This piece joins a model helicopter's mast to its two blades and guides the flybar above them.

Datum: the middle of the blades' spindle.
- Spindle: 3 mm, level, cushioned by two O-rings of 3 x 1.5 mm centred 8.25 mm either side. Spacers begin at 9 mm.
- Mast: 3 mm, its top 3.5 mm below the datum. A 1.65 mm cross hole lies 7.5 mm below, square to the spindle.
- Flybar: 1.6 mm, square to the spindle, 19 mm above. It slides 3 mm each way and rocks 15 degrees.
- The flybar's slide block, 8 mm high with a 5.5 mm bore, runs on this piece. Its downward travel must stop here.
- A cap sits 30 mm up, held by a 1.7 mm tapping screw.
- The swashplate rises to 13 mm below the datum.
- Loads: 7 N of lift, and 0.3 N m from the mast.
- 30,000 a year.

Mast, spindle and slide post have to stay square to each other, so I make them one moulding. PA6-GF30 gives the slender post its stiffness.

The lower end is a socket 7.5 mm deep for the mast, with a cross boss 7.8 mm long for an M1.6 bolt. At 0.3 N m the bolt presses on the plastic outside the mast with about 55 N a side, or 15 MPa.

The spindle's tube is 9 mm across and 18 mm long. Its bore is 3.6 mm, so the spindle floats, and a 5.6 mm seat at each end squeezes an O-ring. Two pockets above the tube take out thick plastic and leave a 1.6 mm web.

The post is 5.42 mm across, which gives the slide block 0.08 mm of play. Moulding alone doesn't hold so close a fit, so the post is moulded a little thicker and cut to this size afterwards. A shoulder 12 mm up stops the block after 3 mm. The flybar's slot is 1.85 mm wide and 9.6 mm high, enough for slide and rocking together. A pilot hole in the top takes the cap's screw.

The model, in CadQuery:

```python
"""Rotor hub. Origin on the spindle. The flybar rides up and down in the slot of the post."""

import cadquery as cq

DRAFT = 1
SIDES = (1, -1)
PILOT = 1.35
HUB_FOOT = 151
MAST_TOP = 158.5
ROTOR_Z = 162
FLYBAR_Z = 181
MAST_D = 3
HUB_BOLT_Z = 154.5
HUB_HALF, HUB_TOP, FLYBAR_TRAVEL, BLOCK_H = 9, 192, 3, 8
BLOCK_BORE = 5.5
POST_PLAY = 0.08
HUB_POST_D, BLOCK_REACH = BLOCK_BORE - POST_PLAY, FLYBAR_TRAVEL + BLOCK_H / 2
SPINDLE_D = 3
FLYBAR_D = 1.6


def turned(points):
    """Revolves points (radius, height) about the Z axis."""
    return cq.Workplane("XZ").polyline(points).close().revolve(360, (0, 0, 0), (0, 1, 0))


DAMPER_SEAT, HUB_BOLT_SEAT = (5.6, 1.5), 3.9

foot, bolt, shoulder, top, bar = (z - ROTOR_Z for z in (HUB_FOOT, HUB_BOLT_Z, FLYBAR_Z - BLOCK_REACH, HUB_TOP, FLYBAR_Z))
post = HUB_POST_D / 2

part = turned([(0, foot), (3, foot), (3.7, foot + 1), (3.7, 5), (3.4, 8), (3.4, shoulder), (post, shoulder), (post, top - 0.4), (post - 0.4, top), (0, top)])
part = part.union(cq.Workplane("XZ").circle(9 / 2).extrude(HUB_HALF, both=True))
part = part.union(cq.Workplane("YZ", origin=(0, 0, bolt)).circle(4.2 / 2).extrude(HUB_BOLT_SEAT, both=True))
part = part.cut(cq.Workplane("XZ").circle((SPINDLE_D + 0.6) / 2).extrude(HUB_HALF, both=True))

pocket = cq.Sketch().rect(3, 5.6).vertices().fillet(1)
for side in SIDES:
    end = (0, side * HUB_HALF, 0)
    part = part.cut(cq.Workplane("XZ", origin=end).circle(DAMPER_SEAT[0] / 2).extrude(side * DAMPER_SEAT[1]))
    lead_in = cq.Solid.makeCone(
        (DAMPER_SEAT[0] + 0.7) / 2, (DAMPER_SEAT[0] - 0.1) / 2, 0.5, cq.Vector(*end), cq.Vector(0, -side, 0)
    )
    part = part.cut(cq.Workplane(obj=lead_in))
    part = part.cut(
        cq.Workplane(cq.Plane((side * 0.8, 0, 7.8), (0, 1, 0), (side, 0, 0)))
        .placeSketch(pocket)
        .extrude(4, taper=-DRAFT)
    )

r = MAST_D / 2 + 0.01
part = part.cut(turned([(0, foot), (r + 0.3, foot), (r, foot + 0.4), (r, MAST_TOP - ROTOR_Z), (0, MAST_TOP - ROTOR_Z)]))
part = part.cut(cq.Workplane("YZ", origin=(0, 0, bolt)).circle(1.7 / 2).extrude(5, both=True))
part = part.cut(
    cq.Workplane("YZ", origin=(0, 0, bar))
    .slot2D(2 * FLYBAR_TRAVEL + 3.6, FLYBAR_D + 0.25, 90)
    .extrude(post, both=True)
)
part = part.cut(cq.Workplane("XY", origin=(0, 0, bar)).circle(PILOT / 2).extrude(top - bar))

result = part
```
